Two of these gears sit in each solar toy, so the yearly need is 400,000. Each turns a steel shaft at 23 rpm with up to 17 mN·m and must neither slip nor tilt on it. The shaft is a hexagon, 1.8 mm across flats and 2.0 over its rounded corners, which begins at a round 2.0 mm shoulder. Measured from that shoulder along the hexagon, a boss of the housing stands at 4.3 mm. The driving pinion's teeth reach from 0.5 mm before the shoulder to 3.1 mm beyond it. The pinion has 10 teeth of module 0.4, 20 degrees, profile shift +0.4, at 9.8 mm centres, and the ratio is 3.9 to 1. There is no lubricant.

The ratio gives 39 teeth, with a shift of -0.4 to match the pinion at 9.8 mm centres. At 17 mN·m a tooth carries 17/7.8 = 2.2 N, so a face of 1.4 mm is enough in acetal, which also runs dry.

A disc that thin would hold the hexagon over 1.4 mm only and could tilt. I add a hub 4.8 mm across and 1.4 mm long on each side, so the gear is 4.2 mm long, grips over 4.05 mm of that, past its lead-in, and still clears the boss by 0.1. The teeth then lie 1.4 to 2.8 mm from the shoulder, fully on the pinion.

The socket is a hexagon of 1.77 mm across flats, 0.03 tight, and runs right through. Its mouth has a lead-in on the side that meets the shoulder. The flats carry the torque and the press fit stops creep.

The model, in build123d:

```python
"""Output gear. Z = 0 is the toothed disc's face away from the shaft's shoulder; the shoulder is at Z = 2.8, and the hexagon runs from it toward -Z."""

from math import acos, atan2, cos, degrees, pi, radians, sin, tan
from build123d import *

DRAFT = 1
ON_HEXAGON = 0.03
LEAD_IN = 0.3  # across the flats; the socket's chamfer is half of this
MODULE = 0.4
SHIFT = 0.4
BACKLASH = 0.05
GEAR_TEETH = 39
GEAR_FACE = 1.4
HUB_D, HUB_LENGTH = 4.8, 1.4
HEX_AF = 1.8


def polar(radius, angle, origin=(0, 0)):
    return origin[0] + radius * cos(radians(angle)), origin[1] + radius * sin(radians(angle))


def bearing(a, b):
    return degrees(atan2(b[1] - a[1], b[0] - a[0]))


def shrunk(points, by):
    """The polygon with each side moved inward, counter-clockwise."""
    if sum(a[0] * b[1] - b[0] * a[1] for a, b in zip(points, points[1:] + points[:1])) < 0:
        points = points[::-1]
    moved = []
    for before, corner, after in zip(points[-1:] + points[:-1], points, points[1:] + points[:1]):
        first = bearing(before, corner)
        bend = (bearing(corner, after) - first + 180) % 360 - 180
        moved.append(polar(by / cos(radians(bend / 2)), first + 90 + bend / 2, corner))
    return moved


def outline(points, radius=0, inset=0, plane=Plane.XY):
    """A closed outline of corners. An entry (corner, point) leaves its corner on an arc through that point."""
    sides = [p if isinstance(p[0], tuple) else (p, None) for p in points]
    with BuildSketch(plane) as sketch:
        if any(through for _, through in sides):
            with BuildLine():
                for (start, through), (end, _) in zip(sides, sides[1:] + sides[:1]):
                    ThreePointArc(start, through, end) if through else Line(start, end)
            make_face()
            if inset:
                offset(amount=-inset, kind=Kind.INTERSECTION)
        else:
            Polygon(*shrunk(points, inset), align=None)
        if radius:
            fillet(sketch.vertices(), radius)
    return sketch.sketch


def toothed(count, module, shift, backlash, addendum=1, dedendum=1.25, plane=Plane.XY, size=1):
    """Involute teeth of 20 degrees, the first on +X."""
    pitch, angle = count * module / 2, radians(20)
    base, root, tip = pitch * cos(angle), pitch - module * (dedendum - shift), pitch + module * (addendum + shift)
    thick = (pi / 2 + 2 * shift * tan(angle)) * module - backlash
    flank = [max(root, base), (max(root, base) + tip) / 2, tip]
    half = [degrees(thick / (2 * pitch) + tan(angle) - angle - tan(acos(base / r)) + acos(base / r)) for r in flank]
    with BuildSketch(plane) as sketch:
        with BuildLine():
            for k in range(count):
                middle, following = 360 * k / count, 360 * (k + 1) / count
                rise, fall = ([polar(r * size, middle + way * h) for r, h in zip(flank, half)] for way in (-1, 1))
                gap = [fall[0], polar(flank[0] * size, following - half[0])]
                if root < base:
                    gap[1:1] = [polar(root * size, middle + half[0]), polar(root * size, following - half[0])]
                ThreePointArc(*rise)
                Line(rise[-1], fall[-1])
                ThreePointArc(*fall[::-1])
                Polyline(*gap)
        make_face()
    return sketch.sketch


def tiers(points, levels, radius=0, mode=Mode.ADD):
    """A ruled loft of one outline through (height, inset) levels."""
    loft([outline(points, radius, inset, Plane.XY.offset(z)) for z, inset in levels], ruled=True, mode=mode)


def slope(height, draft=DRAFT):
    return abs(height) * tan(radians(draft))


def rounds(at, profile, mode=Mode.ADD, plane=Plane.XY):
    """A turned shape along the plane's normal, from (diameter, height) rows."""
    origin = plane.from_local_coords(at)
    points = [(0, profile[0][1]), *((d / 2, z) for d, z in profile), (0, profile[-1][1])]
    revolve(outline(points, plane=Plane(origin, plane.x_dir, -plane.y_dir)), Axis(origin, plane.z_dir), mode=mode)


def post(at, d, start, end, draft=DRAFT, lead=0, mode=Mode.ADD, plane=Plane.XY):
    top, way = d - 2 * slope(end - start, draft), 1 if end > start else -1
    rounds(at, [(d, start), *([(top, end - way * lead)] if lead else []), (top - 2 * lead, end)], mode, plane)


def hexagon_socket(flats, mouth, floor):
    lead = LEAD_IN / 2 if floor > mouth else -LEAD_IN / 2
    tiers(hexagon(flats), [(mouth, -LEAD_IN / 2), (mouth + lead, 0), (floor, 0)], mode=Mode.SUBTRACT)


def hexagon(flats):
    return [polar(flats / 2 / cos(pi / 6), 60 * k) for k in range(6)]


def gear_teeth():
    return toothed(GEAR_TEETH, MODULE, -SHIFT, BACKLASH)


with BuildPart() as gear:
    extrude(gear_teeth(), amount=GEAR_FACE)
    post((0, 0), HUB_D, 0, -HUB_LENGTH)
    post((0, 0), HUB_D, GEAR_FACE, GEAR_FACE + HUB_LENGTH)
    hexagon_socket(HEX_AF - ON_HEXAGON, GEAR_FACE + HUB_LENGTH, -HUB_LENGTH)

result = gear.part
```
